Behind the stator of a small servo motor, loose leads and a spinning rotor share one chamber. We need a part that keeps them apart.

From the stack's rear face: the rotor is 64 mm across and goes in from the rear, through a 66 mm opening, after this part is in place. The winding's insulator has a round flange, 68.5 mm inside and 7.5 mm high, to locate in. Coil links lie 12 to 16 mm behind the stack; three phase leads, 1.8 mm thick, circle as far back as 30 mm, and an earth lead of the same thickness turns at 33 mm. A 3.6 mm cable tie at 21 mm pulls leads down onto the part. The rear bearing's hub, 42 mm across, stands still and reaches forward to 30 mm. The bracket's rear wall begins at 39 mm; two thin sensor cores must cross inward in front of it.

The air there may reach 140 °C, and the winding is varnished with this part fitted. Speed is up to 4,000 rpm.

A plain sleeve is enough: the leads lie outside and the rotor turns inside. It is moulded in PPS-GF40, which keeps its shape at winding temperature and under the cable tie.

At the stack it is 68.4 mm outside, a sliding fit in the insulator's flange, where the varnish then fixes it. The wall is 1 mm. That leaves a bore of 66.4 mm, or 1.2 mm all round the rotor, and slightly more than the opening the rotor has already passed.

The sleeve is 30.5 mm long, just past the last turn of the phase leads and the front of the bearing's hub, and stops 8.5 mm short of the rear wall so that the sensor's thin cores can cross inward. The earth lead turns 2.5 mm behind the sleeve's end, where it faces the fixed hub and not the rotor. Both faces flare by 0.5 degrees toward the rear. The wall stays even, the core draws out, and the rotor meets the wider end first.

The part in FreeCAD (millimetres):

```python
"""Lead guard. A sleeve that carries the stator's bore on to the rear bearing's hub: links and leads lie outside it, the rotor turns inside."""

import math
import FreeCAD as App
import Part
from FreeCAD import Vector

SLOT_FRONT = 34.2
INSULATOR_DRAFT = 0.5
GUARD_D, GUARD_WALL, GUARD_END, GUARD_FLARE = 2 * SLOT_FRONT, 1, 30.5, INSULATOR_DRAFT


def tan(angle):
    return math.tan(math.radians(angle))


def guard_r(z):
    """The outside of the lead guard at z from the stack."""
    return GUARD_D / 2 + z * tan(GUARD_FLARE)


mouth = 2 * guard_r(GUARD_END)
outside = Part.makeCone(GUARD_D / 2, mouth / 2, GUARD_END)
inside = Part.makeCone(GUARD_D / 2 - GUARD_WALL, mouth / 2 - GUARD_WALL, GUARD_END)
guard = outside.cut(inside)

result = guard
Part.show(result)
```
